This part closes the electronics room of a ride height sensor and carries the bearing of its shaft. Datum: the shaft's axis, and the housing's mounting face at z = 0, positive inward; x points away from the plug.

- Housing: the room reaches 18.8 mm from the axis toward the plug and 9.8 mm elsewhere. Two bosses cut in with radius 6.4 at (13.2, 9.8) and (-9.3, -13.5). A rebate 1 mm wider has its ledge at z = 1.8, with a rib 0.5 wide and 0.8 high along the inner edge.
- Steel bush seat: 11 mm across, z = -2.7 to 4.6, with a hexagon collar 12 across flats at mid-length.
- Shaft seal: 12 x 4 mm, directly outboard of the seat.
- Lever: a 15 mm thrust washer runs at z = -7; a skirt reaches to z = -5, its bore widening from 15.8 mm at z = -8 to 16 mm at the mouth.
- Load: 30 N across the shaft at z = -25.
- IP67, -40 to +105 °C; 100,000 a year.

The joint must be watertight on a ledge only 1 mm wide, which leaves no room for a gasket and screws. A laser weld suits it, so the cover is PBT-GF30 in a black that lets the beam pass, injection moulded round the bush seat.

The rim is 1.2 mm thick where the beam goes through. It lies 0.3 mm into the rib as moulded, which is the depth that melts. Below the rim the 2.2 mm plate drops into the room with 0.2 mm of play and a 0.3 mm lead-in, so it centres the shaft.

The tower tapers from 16 to 15 mm and ends at z = -6.9, just short of the thrust washer. It stands 1.9 mm inside the lever's skirt with at least 0.36 mm of radial gap, a path that grit finds hard to pass.

The seal's seat has a tapered lead-in. The plastic stops 0.2 mm short of both ends of the steel, so seal and bush bear on metal.

CAD program (OpenSCAD, mm):

```openscad
// Cover.

$fn = 96;

HOUSING_R = 12;
HOUSING_FRONT = -21;
WALL = 2.2;
BOSSES = [[13.2, 9.8], [-9.3, -13.5]];
BOSS_D = 10.8;
// the cover's rim is laser welded onto a rib on the rebate's ledge
REBATE = 1;
RIM_T = 1.2;
RIM_PLAY = 0.2;
// below its rim the cover centres in the room, with a lead-in
COVER_T = 2.2;
COVER_SUNK = 0.1;
COVER_PLAY = 0.2;
COVER_LEAD = 0.3;
TOWER_D = 16;
TOWER_END_D = 15;
TOWER_Z = -6.9;
BUSH_SEAT_Z = 4.6;
SEAL_D = 12;
SEAL_W = 4;
SEAL_SUNK = 0.2;
// the bush's reamed steel seat, moulded into the cover
SEAT_D = 11;
SEAT_AF = 12;
SEAT_BOSS_D = 15;
SEAT_Z = TOWER_Z + SEAL_SUNK + SEAL_W;
SEAT_L = BUSH_SEAT_Z - SEAT_Z;
SLEEVE_COLLAR_T = 1.5;
SLEEVE_PROUD = 0.2;
TOWER_FILLET = 0.5;
eps = 0.01;

// Points of an arc; trim drops points at both ends.
function arc(centre, r, from, to, trim = 0) =
    let (n = ceil($fn * abs(to - from) / 360))
    [for (i = [trim : n - trim])
        let (a = from + (to - from) * i / n)
        centre + r * [cos(a), sin(a)]];

// The electronics room seen along the shaft, grown all round.
// Its rounded corners keep their centres as it grows.
function room(grow) =
    let (
        r = HOUSING_R - WALL + grow,
        boss = BOSS_D / 2 + REBATE - grow,
        corner = 1 + grow,
        wall = HOUSING_R - WALL - 1,
        front = HOUSING_FRONT + WALL + 1,
        reach = BOSS_D / 2 + REBATE + 1,
        a = BOSSES[0],
        b = BOSSES[1],
        a_side = acos((a.x - wall) / reach),
        a_top = asin((a.y - wall) / reach),
        b_side = asin((-wall - b.y) / reach)
    )
    concat(
        arc([front, -wall], corner, 180, 270),
        arc([b.x - reach * cos(b_side), -wall], corner, 270, 360 - b_side),
        arc(b, boss, 180 - b_side, b_side, trim = 1),
        arc([b.x + reach * cos(b_side), -wall], corner, 180 + b_side, 270),
        arc([0, 0], r, 270, 360),
        arc([wall, a.y - reach * sin(a_side)], corner, 0, a_side),
        arc(a, boss, 180 + a_side, 180 + a_top, trim = 1),
        arc([a.x - reach * cos(a_top), wall], corner, a_top, 90),
        arc([front, wall], corner, 90, 180)
    );

// The part of the cover inside the room, chamfered at its top.
module plate() {
    top = COVER_SUNK + COVER_T;
    wide = room(-COVER_PLAY);
    narrow = room(-COVER_PLAY - COVER_LEAD);
    n = len(wide);
    polyhedron(
        points = concat(
            [for (p = wide) [p.x, p.y, COVER_SUNK]],
            [for (p = wide) [p.x, p.y, top - COVER_LEAD]],
            [for (p = narrow) [p.x, p.y, top]]
        ),
        faces = concat(
            [[for (i = [0 : n - 1]) i]],
            [for (k = [0, n], i = [0 : n - 1])
                [k + i, k + n + i, k + n + (i + 1) % n]],
            [for (k = [0, n], i = [0 : n - 1])
                [k + i, k + n + (i + 1) % n, k + (i + 1) % n]],
            [[for (i = [n - 1 : -1 : 0]) 2 * n + i]]
        )
    );
}

// The tower, with fillets where it leaves the plate.
module tower() {
    top = COVER_SUNK + COVER_T;
    boss_end = BUSH_SEAT_Z - SLEEVE_PROUD;
    f = TOWER_FILLET;
    low_r = TOWER_D / 2;
    high_r = SEAT_BOSS_D / 2 + 0.2;
    low_lean = atan((low_r - TOWER_END_D / 2) / (COVER_SUNK - TOWER_Z));
    high_lean = atan((high_r - SEAT_BOSS_D / 2) / (boss_end - top));
    low_x = low_r + f * (1 / cos(low_lean) - tan(low_lean));
    high_x = high_r + f * (1 / cos(high_lean) - tan(high_lean));
    rotate_extrude()
        polygon(concat(
            [[0, TOWER_Z], [TOWER_END_D / 2, TOWER_Z]],
            arc([low_x, COVER_SUNK - f], f, 180 - low_lean, 90),
            arc([high_x, top + f], f, 270, 180 + high_lean),
            [[SEAT_BOSS_D / 2, boss_end], [0, boss_end]]
        ));
}

// seat of the seal, with a lead-in
module seal() {
    seal_floor = SEAT_Z + SLEEVE_PROUD;
    rotate_extrude()
        polygon([
            [0, TOWER_Z - eps],
            [SEAL_D / 2 + 0.25, TOWER_Z - eps],
            [SEAL_D / 2 + 0.25, TOWER_Z],
            [SEAL_D / 2, TOWER_Z + 0.8],
            [SEAL_D / 2, seal_floor],
            [0, seal_floor]
        ]);
}

// The cover without the room of its bush seat.
module cover_body() {
    difference() {
        union() {
            translate([0, 0, COVER_SUNK])
                linear_extrude(RIM_T)
                    polygon(room(REBATE - RIM_PLAY));
            plate();
            tower();
        }
        seal();
    }
}

// A sleeve to be moulded in: its hexagon collar keys it against turning and pulling out.
module collared_sleeve(outside, length, across_flats) {
    cylinder(d = outside, h = length);
    translate([0, 0, length / 2])
        cylinder(d = across_flats / cos(30), h = SLEEVE_COLLAR_T, center = true, $fn = 6);
}

// the bush seat as it lies in the cover
module seat() {
    translate([0, 0, SEAT_Z])
        rotate([0, 0, 30])
            collared_sleeve(SEAT_D, SEAT_L, SEAT_AF);
}

difference() {
    cover_body();
    seat();
}
```
